Design the tail end of a sealed wheel drive on a field robot; 120 are needed each year. The datum is its joint face with the motor housing, which has a 100 mm bore and 124 mm outside diameter. The motor shaft's tail bearing, 15 x 32 x 9, lies from 3 mm behind this face to 6 mm ahead of it, and must float on a 1 mm wave washer.

Behind it sits a 2 Nm brake, 80 mm across and 26 long, held by three M4 screws on a 68 mm circle, with an encoder stack of about 10 mm and its plug behind that. Four M5 tie screws on a 112 mm circle clamp the whole drive together. A flat lid with eight M4 screws on the same circle closes the end, on a 1 mm EPDM gasket. One cable leaves sideways through an M12 gland. The drive must pass a 125 mm wide opening, and works in mud and spray.

Bearing seat and spigot must share one axis, or the rotor runs out of true in its air gap. Turning both in one chucking from 6061 bar secures that, and anodising protects the outside.

- **Spigot:** 99.95 mm, 6 mm long, for the 100 mm bore, with an O-ring groove against water.
- **Bearing seat:** 32.02 mm, so that the outer ring can slide on its wave washer.
- **Web:** 12 mm thick. It holds the bearing on one side, and on the other takes the brake's three M4 threads.
- **Chamber:** 100 mm bore, 46 mm deep. Brake and encoder take about 36, which leaves room for the plug.
- **Wall:** 12 mm, so that tie screws and lid screws fit on one circle. The tie screws' heads sink 6 mm, below the lid's face. Their 9 mm counterbores leave 1.5 mm of wall on each side, but only 0.9 mm under the lid's gasket, where the edges are chamfered. The tie screws' holes lie outside the spigot's O-ring, so sealant goes under their heads to stop water that creeps in at the joint.

A flat is spot-faced on the round outside for the gland's seal.

CAD program (CadQuery, mm):

```python
"""Brake housing. Z points from the lid toward the motor; the joint face with the motor housing lies at z = -80."""

import cadquery as cq

PITCH = {3: 0.5, 4: 0.7, 5: 0.8, 6: 1, 8: 1.25, 10: 1.5}
CLEAR = {3: 3.4, 4: 4.5, 5: 5.5, 6: 6.6, 8: 9, 10: 11}

DRIVE_D = 124
DRIVE_BORE = 100
Z_LID = -132
Z_BRAKE = -86
Z_SHIELD = -80
Z_MOTOR = -28
MOTOR_BEARING, MOTOR_BEARING_Z = (15, 32, 9), (Z_SHIELD - 3, Z_MOTOR)  # 6002
PRELOAD_H = 1
SEAT_FIT = 0.02
GLAND_FACE = 8
TIE_BORE = 9
SIGNAL_GLAND_Z = -120
GLAND_SEAT = 60.5
O_RING_Z, O_RING_ROOT, O_RING_GROOVE = (Z_SHIELD + 2.75, Z_MOTOR + 6), 96.8, 2.5
TIE_SINK = 6
# Screw circles: radius, start angle, span, count
TIE_SCREWS, LID_SCREWS = (112 / 2, 60, 360, 4), (112 / 2, 30, 360, 8)
BRAKE_SCREWS = (68 / 2, 60, 360, 3)


def level(z):
    return cq.Workplane("XY", origin=(0, 0, z))


def holes(diameter, screws, depth, z):
    return level(z).polarArray(*screws).circle(diameter / 2).extrude(depth)


def tapped(size, screws, depth, z):
    """Blind threads, drilled three pitches deeper."""
    drill = round(size - PITCH[size], 1)
    return holes(size, screws, depth, z).union(holes(drill, screws, depth + 3 * PITCH[size], z))


def gland_port(thread, z):
    seat = cq.Workplane("YZ", origin=(GLAND_SEAT, 0, z)).circle((thread + GLAND_FACE) / 2).extrude(DRIVE_D)
    bore = cq.Workplane("YZ", origin=(DRIVE_BORE / 2 - 3, 0, z)).circle(thread / 2).extrude(DRIVE_D)
    return seat.union(bore)


face = MOTOR_BEARING_Z[0] + MOTOR_BEARING[2]
edge = 0.6
outer_r = DRIVE_D / 2
spigot_r = (DRIVE_BORE - 0.05) / 2
seat_r = (MOTOR_BEARING[1] + SEAT_FIT) / 2
seat_z = MOTOR_BEARING_Z[0] - PRELOAD_H
shaft_r = 27 / 2
bore_r = DRIVE_BORE / 2

# Half section, with the chamfers on its outside corners
section = [
    (outer_r - edge, Z_LID),
    (outer_r, Z_LID + edge),
    (outer_r, Z_SHIELD - edge),
    (outer_r - edge, Z_SHIELD),
    (spigot_r, Z_SHIELD),
    (spigot_r, face - edge),
    (spigot_r - edge, face),
    (seat_r + edge, face),
    (seat_r, face - edge),
    (seat_r, seat_z),
    (shaft_r + edge, seat_z),
    (shaft_r, seat_z - edge),
    (shaft_r, Z_BRAKE + edge),
    (shaft_r + edge, Z_BRAKE),
    (bore_r, Z_BRAKE),
    (bore_r, Z_LID + edge),
    (bore_r + edge, Z_LID),
]
housing = cq.Workplane("XZ").polyline(section).close().revolve(360, (0, 0, 0), (0, 1, 0))

o_ring_groove = (
    level(O_RING_Z[0] - O_RING_GROOVE / 2)
    .circle((DRIVE_BORE + 1) / 2)
    .circle(O_RING_ROOT / 2)
    .extrude(O_RING_GROOVE)
)

result = (
    housing
    .cut(o_ring_groove)
    .cut(holes(CLEAR[5], TIE_SCREWS, Z_SHIELD - Z_LID, Z_LID))
    .cut(holes(TIE_BORE, TIE_SCREWS, TIE_SINK, Z_LID))
    .cut(tapped(4, LID_SCREWS, 10, Z_LID))
    .cut(holes(4, BRAKE_SCREWS, face - Z_BRAKE, Z_BRAKE))
    .cut(gland_port(12, SIGNAL_GLAND_Z))
)
```
